A spotlamp must turn with the robot's water monitor and light the way it faces. It needs a bracket on the monitor's cast aluminium housing.

Axes in mm: x toward the jet, y to the side, z up from the ground.
- The only free surface is a round boss of 56 mm diameter. Its axis lies in the plane y = 79, passes through x = 69, z = 731 and falls at 45° toward +x. Bearings sit behind its wall, so don't drill it.
- Lamp: 0.64 kg, with a foot of 60 × 98. The foot's underside is at z = 712, centred on x = 120, y = 172.
- Its two M5 screws are 84 apart, on a line turned 14° from +y toward -x, and go in from above.

Allow 5 g, plus constant spray. We build 60 a year.

The boss can't be drilled, so the bracket is welded on, which calls for a weldable aluminium: 5052, cut by laser and bent once.

One leaf stands upright at y = 107, where it just touches the round boss. The contact line runs at 45° across it for about 70 mm, with room for a weld along both sides. The weld passes over a bearing seat, and its heat would pull a finished one out of round, so the bracket is welded on first and the seats are bored to size afterwards. The leaf's top is cut off at a slant on the side where the boss falls away. The other leaf lies level, its top at z = 712, and widens outward to carry the lamp's foot.

Strength isn't the issue. At 5 g the lamp weighs 31 N, 65 mm out from the upright leaf: 2 N m on a section 70 × 6, or 5 MPa. I use 6 mm because the M5 screws need thread in the plate, with no nuts to hold below. The inner bend radius is 9 mm, one and a half times the thickness, so the aluminium doesn't crack. It is coated with the housing.

The model, in CadQuery:

```python
"""Lamp bracket."""

import cadquery as cq

MODULE = 2.5
WHEEL_TEETH = 52
WORM_D = 28
WHEEL_PITCH_R = MODULE * WHEEL_TEETH / 2
WORM_Y = -WHEEL_PITCH_R - WORM_D / 2
WORM_TUBE = 56
SPOTLAMP_AT, SPOTLAMP_AIM, SPOTLAMP_SCREWS = (120, 172, 712), 14, 42

BRACKET = 6

wall, (x, y, z) = WORM_TUBE / 2 - WORM_Y, SPOTLAMP_AT
low, left, right = z - BRACKET, 15, 85
radius = 1.5 * BRACKET

foot = (
    cq.Workplane("XY", origin=(0, 0, low))
    .polyline([(left, wall), (right, wall), (right, wall + 16), (x + 56, wall + 16), (x + 56, y + 52), (x - 36, y + 52), (left, wall + 30)])
    .close()
    .extrude(BRACKET)
)
upright = (
    cq.Workplane("XZ", origin=(0, wall, 0))
    .polyline([(left, low), (right, low), (right, z + 32), (left + 25, z + 60), (left, z + 60)])
    .close()
    .extrude(-BRACKET)
)
bracket = foot.union(upright)
bracket = bracket.edges(cq.selectors.NearestToPointSelector(((left + right) / 2, wall + BRACKET, z))).fillet(radius)
bracket = bracket.faces("<Y").edges("<Z").fillet(radius + BRACKET)
bracket = (
    bracket.copyWorkplane(cq.Workplane("XY", origin=SPOTLAMP_AT))
    .polarArray(SPOTLAMP_SCREWS, 90 + SPOTLAMP_AIM, 360, 2)
    .hole(5)  # M5
)

result = bracket
```
